- What it does: closes the service opening of an outdoor cabinet, 616 mm wide and 862 high, against rain.
- Datum: centre of the opening, seen from outside, x to the right. Depths are from the wall's outer face.
- Three hinge leaves lie on the outside of the door, 24 mm in front of the wall. Each has one M5 screw, at x = 306 and y = -353, 0 and 353. The hinge pins are at x = 341.
- A hollow gasket, 10 mm wide and 26 mm high when free, sits on the inside and presses on the wall round the opening. It wants 10 to 25% squeeze and pushes back with up to 30 N per metre.
- A lock barrel of 19 mm diameter with flats 16 mm apart passes through at x = -215, y = 0. It must not turn.
- An upper wall panel stands proud of the wall from y = 466 upward.
- It swings 120 degrees and is opened by one person. 120 a year.

A flat sheet this size would bow under the gasket, so I fold all four edges into a tray 18 mm deep. The sheet is 2 mm stainless 304, about 10 kg, light enough to hang by hand.

At 656 x 904 mm it overlaps the opening by 20 mm at each side and 21 at top and bottom. That gives the gasket a seat inside the rim, and the top edge stays 14 mm below the upper panel. With the outer face 24 mm off the wall, the inner face is at 22, so the gasket is squeezed from 26 to 22 mm, or 15%. The rim ends 6 mm short of the wall and never touches it.

The gasket seals inboard of the rim, so the corner seams can stay unwelded, with small bend reliefs. The lock hole is 19.3 mm with flats at 16.3, which stops the barrel turning. Laser and brake need no special tool.

The part in build123d (millimetres):

```python
"""Door. x and y are the brief's; z = 0 is the sheet's inner face, 22 in front of the wall's outer face, and z points outward.
HINGE_Y and LOCK_Y count to the left, DOOR_Z and HINGE_Z up from the floor."""

from build123d import *

T, BEND_R, CORNER_GAP = 2, 2, 0.2
DOOR_W = 656
DOOR_H = 904
DOOR_RIM = 18
DOOR_Z = 646
HINGE_Z = [DOOR_Z + 353 * i for i in (-1, 0, 1)]
HINGE_Y = -341
LEAF_SCREW = -35
M5_HOLE = 5.5
LOCK_Y = 215
LOCK_D = 19
LOCK_FLATS = 16
SIDES = (-1, 1)


def rectangle(u0, v0, u1, v1):
    return Pos((u0 + u1) / 2, (v0 + v1) / 2) * Rectangle(abs(u1 - u0), abs(v1 - v0), mode=Mode.PRIVATE)


def fold(u, s, depth, t=T, r=BEND_R):
    """Section of a flange folded down from a sheet that lies between 0 and t; its outer face is at u and looks toward s."""
    with BuildSketch() as section:
        with Locations((u - s * (r + t), -r)):
            Circle(r + t)
            Circle(r, mode=Mode.SUBTRACT)
        add(rectangle(u - s * (r + t), -r, u, t), mode=Mode.INTERSECT)
        add(rectangle(u - s * t, t - depth, u, -r))
    return section.sketch


def lock_hole(play):
    with BuildSketch() as hole:
        Circle((LOCK_D + play) / 2)
        Rectangle(2 * LOCK_D, LOCK_FLATS + play, mode=Mode.INTERSECT)
    return hole.sketch


def tray(length, width, rim, t=T, r=BEND_R):
    """A sheet with four edges folded down. The corner seams and bend reliefs are left unwelded"""
    inset, relief = 2 * (r + t), t / 2
    with BuildPart() as sheet:
        with BuildSketch():
            Rectangle(length - inset, width - inset - 2 * relief)
            Rectangle(length - inset - 2 * relief, width - inset)
        extrude(amount=t)
        for plane, across, along in ((Plane.XZ, length, width), (Plane.YZ, width, length)):
            with BuildSketch(plane):
                add([fold(s * across / 2, s, rim, t, r) for s in SIDES])
            extrude(amount=(along - inset) / 2 - relief, both=True)
            with BuildSketch(plane):
                add([rectangle(s * (across / 2 - t), t - rim, s * across / 2, -r - relief) for s in SIDES])
            extrude(amount=along / 2 - t - CORNER_GAP, both=True)
    return sheet.part


with BuildPart() as door:
    add(tray(DOOR_W, DOOR_H, DOOR_RIM))
    with BuildSketch():
        with Locations((-LOCK_Y, 0)):
            add(lock_hole(0.3))
        with Locations(*[(LEAF_SCREW - HINGE_Y, z - DOOR_Z) for z in HINGE_Z]):
            Circle(M5_HOLE / 2)
    extrude(amount=T, mode=Mode.SUBTRACT)

result = door.part
```
